- Hangs one gearmotor under the circuit board of a small classroom robot.
- Datum: on the gear case's flat inner face, midway between its two screw holes. x points away from the case, y forward, z up.
- Gear case: M3 screws at z ±8.75 stand 11.2 mm out of the face. Each ends in a threaded spacer 6 mm long.
- Board: underside at z 11.5, 1.6 mm thick, with 4.3 mm holes at x 2.5, y ±4.5. M3 x 6 screws come from above.
- A turning disc, 25.5 mm across, is centred at y 20.5, z 0; its near face is at x 5.7.
- Load: 25 N upward at the wheel, 35.6 mm from the face on the case's side.
- The drive must sit square to the board within 1 degree.
- Indoor use; 10,000 a year.

The screws leave 11.2 - 6 = 5.2 mm between case and spacer, so a 5 mm plate uses the spacer's whole thread and stays 0.7 mm clear of the disc. Standard 15 x 5 flat bar in 6061-T6 gives that section. It is sawn, and the top is milled.

Milling leaves two 4.2 mm collars, 1.2 mm high, round the tapped holes. In the 4.3 mm board holes they allow 0.1 mm over 9 mm, or 0.64 degrees. They stay below the board's top, so the screws clamp the board and not the collars.

The wheel load makes 25 x 38.1 = 950 N mm about the screw line. The seat's edge, 2.5 mm away, takes 380 N, so each screw pulls (380 - 25) / 2, or about 180 N. The M3 x 6 screws engage 5.6 mm of a 7 mm thread, ample in aluminium; ABS with 1 mm of wall beside the thread would creep. At 23 mm high, the plate keeps 1.15 mm of metal beyond each cross hole.

The part in build123d (millimetres):

```python
"""Motor bracket. The origin is in the middle of the plate, at x 2.5 from the gear case's face."""

from build123d import *

UP = (Align.CENTER, Align.CENTER, Align.MIN)
DOWN = (Align.CENTER, Align.CENTER, Align.MAX)
LEAD_IN = 0.3
M3, M3_CLEAR = 3, 3.2
BRACKET_T, BRACKET_W, BRACKET_H = 5, 15, 23
BRACKET_PITCH = 9
PILOT_D = 4.2
PILOT_H = 1.2
TAP_DEEP, TAP_DRILL_DEEP, TAP_DRILL = 7, 8.5, 2.5  # from the top of the collars
MOUNT_Y = -20.5
MOUNT_PITCH = 17.5
MOUNTS = [(k * MOUNT_PITCH / 2, MOUNT_Y) for k in (-1, 1)]

with BuildPart() as bracket:
    Box(BRACKET_T, BRACKET_W, BRACKET_H)
    with Locations(*[Plane.YZ * Pos(0, z) for z, _ in MOUNTS]):
        Hole(M3_CLEAR / 2)
    with Locations((0, 0, BRACKET_H / 2)), GridLocations(0, BRACKET_PITCH, 1, 2):
        Cylinder(PILOT_D / 2, PILOT_H, align=UP)
    chamfer(bracket.edges().group_by(Axis.Z)[-1], LEAD_IN)
    with Locations((0, 0, BRACKET_H / 2 + PILOT_H)), GridLocations(0, BRACKET_PITCH, 1, 2):
        Cylinder(M3 / 2, TAP_DEEP, align=DOWN, mode=Mode.SUBTRACT)
        Cylinder(TAP_DRILL / 2, TAP_DRILL_DEEP, align=DOWN, mode=Mode.SUBTRACT)

result = bracket.part
```
